A safety arch over each support of a balancing machine keeps a jumping rotor in place and swings back for loading by crane; this fork is its hinge, on top of the rear post. The post's top is 28 mm thick, extends 31 mm behind the hinge axis and 41 mm in front, and has two M6 threads 14 mm before and behind the axis; the arch ends in a tongue 12 mm thick, rounded to 21 mm radius about a 10 mm pin whose axis lies 33 mm above the post, and the leg's rear edge runs 21 mm from that axis up to a corner 25 mm above it. The arch must open just past 90 degrees and rest there by its own weight; a rotating force of 500 N at mid-arch puts 250 N on the fork, more in an impact, and 240 forks a year are required.

The fork has to hold the pin on both sides of the tongue and also stop the open arch. It is milled from C45; 240 a year do not justify a forging die.

It is as thick as the post, 28 mm. A slot of 12.2 mm gives the tongue 0.1 mm on each side and leaves cheeks of 7.9 mm. The pin's bore is reamed before the slot is cut, so both halves are in line. An M4 set screw in one cheek holds the pin.

The slot's floor is 11 mm above the post, 1 mm below the tongue. The M6 heads are sunk 6.8 mm into it, so the tongue swings over them.

The foot is 60 mm long and ends 1 mm inside the post's rear edge. The slot's floor behind the screws is the stop: 22 mm below the pin, it meets the corner of the arch's leg at about 92°.

The model, in CadQuery:

```python
"""Hinge fork."""

import cadquery as cq

POST_T = 28
ARCH_LEG = 42
ARCH_TONGUE = 12
FORK_L, FORK_FLOOR, FORK_PIN, FORK_SCREW_Y = 60, 11, 33, 14
HINGE_D = 10
FORK_GAP = ARCH_TONGUE + 0.2
FORK_SINK = 6.8
CHEEK_X = (POST_T + FORK_GAP) / 4
ROOT_R = 6.5


def fork():
    """Two round-topped cheeks on a foot, which two screws hold on a post."""
    foot, leg = FORK_L / 2, ARCH_LEG / 2
    body = (
        cq.Workplane("YZ", origin=(-POST_T / 2, 0, 0))
        .moveTo(-foot, 0)
        .lineTo(foot, 0)
        .lineTo(foot, FORK_FLOOR)
        .lineTo(leg + ROOT_R, FORK_FLOOR)
        .tangentArcPoint((leg, FORK_FLOOR + ROOT_R), relative=False)
        .lineTo(leg, FORK_PIN)
        .threePointArc((0, FORK_PIN + leg), (-leg, FORK_PIN))
        .lineTo(-leg, FORK_FLOOR + ROOT_R)
        .tangentArcPoint((-leg - ROOT_R, FORK_FLOOR), relative=False)
        .lineTo(-foot, FORK_FLOOR)
        .close()
        .extrude(POST_T)
    )
    gap = (
        cq.Workplane("XY", origin=(0, 0, FORK_FLOOR))
        .rect(FORK_GAP, FORK_L)
        .extrude(FORK_PIN + ARCH_LEG - FORK_FLOOR)
    )
    return (
        body.cut(gap)
        .copyWorkplane(cq.Workplane("XY", origin=(0, 0, FORK_FLOOR)))
        .pushPoints([(0, -FORK_SCREW_Y), (0, FORK_SCREW_Y)])
        .cboreHole(6.6, 11, FORK_SINK)
    )


pin = (
    cq.Workplane("YZ", origin=(-POST_T / 2, 0, FORK_PIN))
    .circle(HINGE_D / 2)
    .extrude(POST_T)
)
# a set screw holds the pin
set_screw = (
    cq.Workplane("XZ", origin=(CHEEK_X, 0, FORK_PIN))
    .circle(4 / 2)
    .extrude(-ARCH_LEG)
)

result = fork().cut(pin).cut(set_screw)
```
